- Joins a robot's thigh to its upright hip pin, and takes the rod that swings the leg. Four a year.
- Datum: the hip's centre, where the swing and lift axes cross. The lift axis runs fore and aft.
- Pin, from below: stub 4.04 mm across and 4.8 mm long; its 8 mm collar seats 10 mm below the datum.
- Thigh root: bar 6 mm square, from 3 mm ahead of the datum to 17 mm behind, tilting up to 14 degrees.
- The root turns on a steel sleeve, 3.95 mm outside, 3.1 mm bore and 20.35 mm long, which must be clamped by its ends.
- Swing ball: centre 20 mm behind and 11 mm above the datum; its 2 mm bore is upright, its lower face 3 mm below centre.
- Rod force on the ball: up to 60 N sideways, when the servo stalls at 0.4 N m with the leg 25 degrees ahead and the rod 6.7 mm from the servo's axis.

Everything lines up along one fore-and-aft plane, so the part is a single U-shaped profile, 8 mm wide, milled from 6061-T6.

The gap between the cheeks is 20.4 mm. That is 0.05 mm over the sleeve, so an M3 screw closes the cheeks onto steel and the thigh still turns. The front cheek is 4 mm thick with a clearance hole. The rear one is 5.6 mm thick and tapped, which saves a nut.

That rear cheek also rises to 8 mm and carries the swing ball on an M2 thread. At its root, 60 N x 16 mm over 60 mm³ is 16 MPa. The ball's hole is blind and stops above the M3 thread.

The floor is 5 mm thick, enough for the 4.8 mm stub in a reamed 4 mm hole. Its top lies 5 mm below the datum, while the tilted root's corner reaches only 3.6 mm.

The part in build123d (millimetres):

```python
"""Hip yoke."""

from build123d import *

ABOVE = (Align.CENTER, Align.CENTER, Align.MIN)
M2, M3 = 2, 3
M3_CLOSE = 3.2
TAP_DRILL = {M2: 1.6, M3: 2.5}
LEAD_IN = 0.3
SWING_LEVER = 20
ROOT_BAR, ROOT_LENGTH = 6, 20
YOKE_WIDTH, END_PLAY, FRONT_CHEEK, REAR_CHEEK = 8, 0.2, 4, 5.6
YOKE_BOTTOM, YOKE_FLOOR, CHEEK_TOP, BALL_SEAT, ARM_UNDER, ARM_TIP, YOKE_CORNER = -10, -5, 4, 8, 4.5, 3, 1.6
BALL_THREAD, BALL_DRILL = 4.6, 5.3
ARM_FALL = 2  # only for a yoke whose ball lies ahead of the hip; not used here
GAP_FRONT, GAP_REAR = -ROOT_BAR / 2 - END_PLAY, ROOT_LENGTH - ROOT_BAR / 2 + END_PLAY
PIN_HOLE = 4


def facing(point, way, across=None):
    """A place at point, with its z along way."""
    return Plane(Vector(point), x_dir=across, z_dir=way).location


def bores(spots, d, depth):
    """Holes of diameter d, each from a point along a way."""
    for point, way in spots:
        with Locations(facing(point, way)):
            Cylinder(d / 2, depth, align=ABOVE, mode=Mode.SUBTRACT)


def lead_ins(spots, d):
    """Chamfers at the mouths of holes of diameter d."""
    for point, way in spots:
        with Locations(facing(point, way)):
            Cone(d / 2 + LEAD_IN, d / 2, LEAD_IN, align=ABOVE, mode=Mode.SUBTRACT)


def tapped(spots, d, thread, drill):
    """Blind tapped holes: the thread at its major diameter, then the tap drill with its point."""
    core = TAP_DRILL[d]
    bores(spots, d, thread)
    bores(spots, core, drill)
    for point, way in spots:
        with Locations(facing(Vector(point) + Vector(way) * drill, way)):
            Cone(core / 2, 0, 0.3 * core, align=ABOVE, mode=Mode.SUBTRACT)


def yoke_outline(lever):
    """Corners (y, z) of a yoke whose swing ball lies at y = lever."""
    front, rear = GAP_FRONT - FRONT_CHEEK, GAP_REAR + REAR_CHEEK
    rear_top = BALL_SEAT if lever > 0 else CHEEK_TOP
    arm = [(GAP_FRONT, CHEEK_TOP), (front, CHEEK_TOP)] if lever > 0 else [
        (GAP_FRONT, BALL_SEAT - ARM_FALL), (lever + ARM_FALL, BALL_SEAT), (lever - ARM_TIP, BALL_SEAT), (lever - ARM_TIP, ARM_UNDER), (front, ARM_UNDER)]
    return [(front, YOKE_BOTTOM), (rear, YOKE_BOTTOM), (rear, rear_top), (GAP_REAR, rear_top), (GAP_REAR, YOKE_FLOOR), (GAP_FRONT, YOKE_FLOOR), *arm]


def yoke_profile(lever):
    with BuildSketch() as profile:
        Polygon(*yoke_outline(lever), align=None)
        fillet([v for v in profile.vertices() if abs(v.Y - YOKE_FLOOR) < 0.01 or abs(v.Y - ARM_UNDER) < 0.01 and v.X > lever], YOKE_CORNER)
        fillet([v for v in profile.vertices() if abs(v.Y - YOKE_BOTTOM) < 0.01], 2 * YOKE_CORNER)
        chamfer([v for v in profile.vertices() if v.Y > CHEEK_TOP - 0.01 and not lever < v.X < GAP_FRONT - FRONT_CHEEK], 0.5)
    return profile.sketch


lever = SWING_LEVER

profile = yoke_profile(lever)
with BuildPart() as part:
    with BuildSketch(Plane.YZ):
        add(profile)
    extrude(amount=YOKE_WIDTH / 2, both=True)
    bores([((0, 0, YOKE_BOTTOM), (0, 0, 1))], PIN_HOLE, YOKE_FLOOR - YOKE_BOTTOM + 1)
    lead_ins([((0, 0, YOKE_BOTTOM), (0, 0, 1))], PIN_HOLE)
    bores([((0, GAP_FRONT, 0), (0, -1, 0))], M3_CLOSE, FRONT_CHEEK)
    bores([((0, GAP_REAR, 0), (0, 1, 0))], M3, REAR_CHEEK)
    tapped([((0, lever, BALL_SEAT), (0, 0, -1))], M2, *((BALL_THREAD, BALL_DRILL) if lever > 0 else (BALL_SEAT, BALL_SEAT)))

result = part.part
```
